- Turns a toy's drive through a right angle and passes it on, in one piece.
- Datum: where its axis crosses the motor's axis; "out" is along its own axis.
- Runs free on a fixed 2 mm axle, between stops 10 mm out and 4.3 mm on the opposite side.
- Input: 14-tooth pinion, module 0.5, 20 degrees, shifted +0.2, tips 4.1 mm from the motor's axis, toothed from 9.6 to 5.6 mm from this gear's axis. Reduction 14:30. The pinion's hub ends 2.4 mm from this axis.
- Output: a 40-tooth wheel, module 0.5, shifted −0.4, 12.5 mm away, from 6.2 to 9.2 mm out. Reduction 4:1.
- A neighbouring pinion limits the radius to 9.3 mm up to 6.2 mm out.
- 3,170 rpm, about 1 mN·m; light grease; quiet enough for indoors.
- 30,000 a year.

Both reductions fix the teeth: 30 on the face, 10 on the pinion. I mould them together in acetal, which runs well on a steel axle and against other plastic gears.

A face tooth changes shape with radius, because each radius meshes like a rack of another pressure angle. I keep the ring narrow, from 7.3 to 8.2 mm, where the tooth is still full. Its load is only about 1/7.75 = 0.13 N. The disc's face lies 4.25 mm out, which leaves the motor pinion's tips 0.15 mm. The hub's stop doesn't guard that gap: it is 0.3 mm away, while the teeth, with 0.12 mm of backlash and flanks of up to 31 degrees, would wedge after 0.12/(2 × tan 31°) = 0.1 mm. But the tooth force pushes the gear the other way, against the outer stop, where the tips have 0.2 mm.

Ten teeth would be undercut, so that pinion is shifted outward by 0.4 module. This matches the wheel's −0.4 and keeps the 12.5 mm centres. It is 4.4 mm long and covers the 3 mm wheel with end play to spare.

On the other side a slim 4.1 mm hub passes the motor pinion's end with 0.35 mm to spare. It gives the 2.1 mm bore nearly 14 mm of length, so the gear can't tilt much out of mesh.

CAD program (build123d, mm):

```python
"""Crown gear. The disc's face lies on z = 0, 4.25 mm out from the motor's axis; +z points back to that axis, so "out" is -z."""

from math import acos, cos, degrees, pi, radians, sin, tan
from build123d import *

DRAFT = 1
RIB_DRAFT = 0.6
PLAY = 0.2  # the disc's rim beyond the teeth
MODULE, PRESSURE_ANGLE, SHIFT, MOTOR_SHIFT, THINNING = 0.5, 20, 0.4, 0.2, 0.04
MOTOR_TEETH = 14
CROWN_TEETH = 30
PINION_TEETH = 10
PINION_ADDENDUM = 0.9
CROWN_RATIO = CROWN_TEETH / MOTOR_TEETH
CROWN_RING, CROWN_TIP, CROWN_ROOT, CROWN_DISC, CROWN_BACKLASH = (7.3, 8.2), 3.1, 4.25, 1.3, 0.12
PINION_L = 4.4
HUB_END_X = 4
HUB_D = 4.1
AXLE_BORE = 2.1
SIDES = (-1, 1)  # a tooth's two flanks
DOWN = (Align.CENTER, Align.CENTER, Align.MAX)


def polar(radius, angle, centre=(0, 0)):
    return centre[0] + radius * cos(radians(angle)), centre[1] + radius * sin(radians(angle))


def boss(diameter, start, end, draft=DRAFT):
    """A round boss or core pin on the Z axis, of that diameter at start, that tapers toward end."""
    tip = diameter / 2 - abs(end - start) * tan(radians(draft))
    return Solid.make_cone(diameter / 2, tip, abs(end - start), Plane((0, 0, start), z_dir=(0, 0, end - start)))


def tooth_width(teeth, shift, radius):
    """Half the angle that an involute tooth takes at that radius, in radians."""
    pitch_r = MODULE * teeth / 2
    base_r = pitch_r * cos(radians(PRESSURE_ANGLE))
    thick = MODULE * (pi / 2 + 2 * shift * tan(radians(PRESSURE_ANGLE))) - THINNING
    roll = acos(min(base_r / radius, 1))
    return thick / (2 * pitch_r) + tan(radians(PRESSURE_ANGLE)) - radians(PRESSURE_ANGLE) - tan(roll) + roll


def gear_outline(teeth, shift, addendum, first):
    """Involute teeth; first is the angle of the first tooth, in pitches."""
    pitch_r = MODULE * teeth / 2
    root, tip = pitch_r + MODULE * (shift - 1.25), pitch_r + MODULE * (shift + addendum)
    start = max(root, pitch_r * cos(radians(PRESSURE_ANGLE)))
    edges = []
    for k in range(teeth):
        def spot(radius, side, tooth=k):
            return polar(radius, (tooth + first) * 360 / teeth + side * degrees(tooth_width(teeth, shift, radius)))

        for side in SIDES:
            edges.append(Edge.make_three_point_arc(*[spot(radius, side) for radius in (start, (start + tip) / 2, tip)]))
            if start > root:
                edges.append(Edge.make_line(spot(root, side), spot(start, side)))
        edges += [Edge.make_line(spot(tip, -1), spot(tip, 1)), Edge.make_line(spot(root, 1), spot(root, -1, k + 1))]
    return Face(Wire(edges))


def crown_tooth(radius):
    """The section of a crown tooth at that radius: the rack that meshes there with the motor's pinion. The disc's face lies on z = 0."""
    roll_r = radius / CROWN_RATIO
    flank = tan(acos(MODULE * MOTOR_TEETH / 2 * cos(radians(PRESSURE_ANGLE)) / roll_r))
    thick = 2 * pi * radius / CROWN_TEETH - 2 * roll_r * tooth_width(MOTOR_TEETH, MOTOR_SHIFT, roll_r) - CROWN_BACKLASH
    foot, top = (thick / 2 + (depth - roll_r) * flank for depth in (CROWN_ROOT, CROWN_TIP))
    high = CROWN_ROOT - CROWN_TIP
    return Wire.make_polygon([(radius, -foot, 0), (radius, foot, 0), (radius, top, high), (radius, -top, high)])


with BuildPart() as gear:
    Cylinder(CROWN_RING[1] + PLAY, CROWN_DISC, align=DOWN)
    with PolarLocations(0, CROWN_TEETH):
        add(Solid.make_loft([crown_tooth(radius) for radius in CROWN_RING], ruled=True))
    extrude(gear_outline(PINION_TEETH, SHIFT, PINION_ADDENDUM, 0.5), CROWN_DISC + PINION_L, dir=(0, 0, -1))
    add(boss(HUB_D, 0, CROWN_ROOT + HUB_END_X, RIB_DRAFT))
    Hole(AXLE_BORE / 2)

result = gear.part
```
